The swinging track arms of a stair-climbing robot are turned by a shaft. This part passes the shaft's torque to an arm's outer plate. Distances run outward from the shaft's shoulder.

- Shaft end: 19 mm square, 23.5 mm long, milled on a 25 mm round shaft, which leaves its corners rounded to that diameter. A screwed cap of 28 mm closes it and enters the bore by 2 mm; it must pull the part against the shoulder.
- Arm plate: from 22 to 26 mm, with a 30 mm centring bore.
- Torque: up to 300 N m, either way, when the robot lands on one arm.
- A chain sprocket turns independently on a 40 mm hub behind the shoulder. Its outer face is at -2.5 mm and the hub ends at -2 mm. This part must stop the sprocket from creeping outward, without rubbing in normal running.
- A 35 mm bush flange reaches -0.5 mm.
- The chain's plates reach in to 58.7 mm radius.
- Eight a year, exposed to grit and water.

Three hundred newton metres through a 19 mm square decides the material. The hole's 1.5 mm corner radii leave flats 16 mm wide. With the pressure rising toward the corners, its peak is 3 x 300,000 / (23.5 x 16²) = 150 MPa, which 7075 carries with a good margin. The body is turned and the square broached through.

The bore is 26 mm deep. The shaft fills 23.5 and the cap's pilot 2, so the cap bears on the hub before it touches the shaft, and clamps it to the shoulder.

A 68 mm flange, 8 mm thick, backs the plate, and a 30 mm spigot centres it. Six M5 screws on a 54 mm circle each take 300 / 0.027 / 6 = 1.9 kN.

At the inner end a ring of 46 mm outside and 41 mm inside reaches back to -2 mm. It clears the bush flange and stands 0.5 mm from the sprocket, which it catches if a skidding turn pushes the chain outward.

The part in build123d (millimetres):

```python
"""Root hub."""

from math import cos, hypot, radians, sin
from build123d import *

UP = (0, 0, 1)
HANGING = (Align.CENTER, Align.CENTER, Align.MAX)


def circle_of(count, across, start=0):
    return [(across / 2 * cos(radians(start + 360 * k / count)), across / 2 * sin(radians(start + 360 * k / count))) for k in range(count)]


def on(points, z):
    return [(x, y, z) for x, y in points]


TAP_DEPTH = {3: 9, 4: 12, 5: 14, 6: 18, 8: 24}
SLIP = 0.03
SPROCKET_T = 7
HUB_D = 40
HUB_COLLAR = 46
FLIPPER_Z, PLATE_T, BLOCK_T, GUIDE_T = 265, 4, 25, 6
PLATE_Z = (FLIPPER_Z - GUIDE_T / 2 - BLOCK_T - PLATE_T, FLIPPER_Z + GUIDE_T / 2 + BLOCK_T)
ROOT_SCREWS = circle_of(6, 54, 30)
END_SQUARE = 19
SQUARE_R = 1.5
END_HUB = 26
SHAFT_SHOULDER = PLATE_Z[1] + PLATE_T - END_HUB


def drill(points, normal, d, depth):
    with Locations(*[Plane(p, z_dir=normal) for p in points]):
        Cylinder(d / 2, depth, align=HANGING, mode=Mode.SUBTRACT)


def tap(points, normal, m, depth=None):
    drill(points, normal, m, depth or TAP_DEPTH[m])


def broken(profile, edge=0.5):
    """A turned profile (radius, z), anticlockwise, with a lead-in chamfer on each outside corner."""
    out = []
    for a, b, c in zip(profile[-1:] + profile, profile, profile[1:] + profile[:1]):
        u, v = (b[0] - a[0], b[1] - a[1]), (c[0] - b[0], c[1] - b[1])
        lu, lv = hypot(*u), hypot(*v)
        size = edge if min(lu, lv) > 3 * edge else 0.3 if min(lu, lv) > 0.9 else 0
        if size and b[0] > 0 and u[0] * v[1] - u[1] * v[0] > 0.99 * lu * lv:
            out += [(b[0] - u[0] * size / lu, b[1] - u[1] * size / lu), (b[0] + v[0] * size / lv, b[1] + v[1] * size / lv)]
        else:
            out.append(b)
    return out


def stepped(outside, inside=None, edge=0.5):
    """The profile of a turned piece from its steps, each list running z, diameter, z, diameter ... z."""
    run = lambda steps: [(d / 2, z) for k, d in enumerate(steps[1::2]) for z in (steps[2 * k], steps[2 * k + 2])]
    return broken(run(outside) + run(inside or [outside[0], 0, outside[-1]])[::-1], edge)


def section(profile):
    with BuildSketch(Plane.XZ) as half:
        Polygon(*profile, align=None)
    return half.sketch


def square_hole():
    with BuildSketch() as square:
        RectangleRounded(END_SQUARE, END_SQUARE, SQUARE_R)
    extrude(square.sketch, amount=END_HUB, mode=Mode.SUBTRACT)


ROOT_PILOT = 30
ROOT_LIP = FLIPPER_Z + SPROCKET_T / 2 + 0.5 - SHAFT_SHOULDER  # the lip keeps the root sprocket in its bearing when a skid turn pushes the chain outward
ROOT_HUB = stepped([ROOT_LIP, HUB_COLLAR, END_HUB - PLATE_T - 8, 68, END_HUB - PLATE_T, ROOT_PILOT - SLIP, END_HUB], [ROOT_LIP, HUB_D + 1, 0, END_SQUARE - 0.2, END_HUB])

with BuildPart() as hub:
    revolve(section(ROOT_HUB), Axis.Z)
    square_hole()
    tap(on(ROOT_SCREWS, END_HUB - PLATE_T), UP, 5, 8)

result = hub.part
```
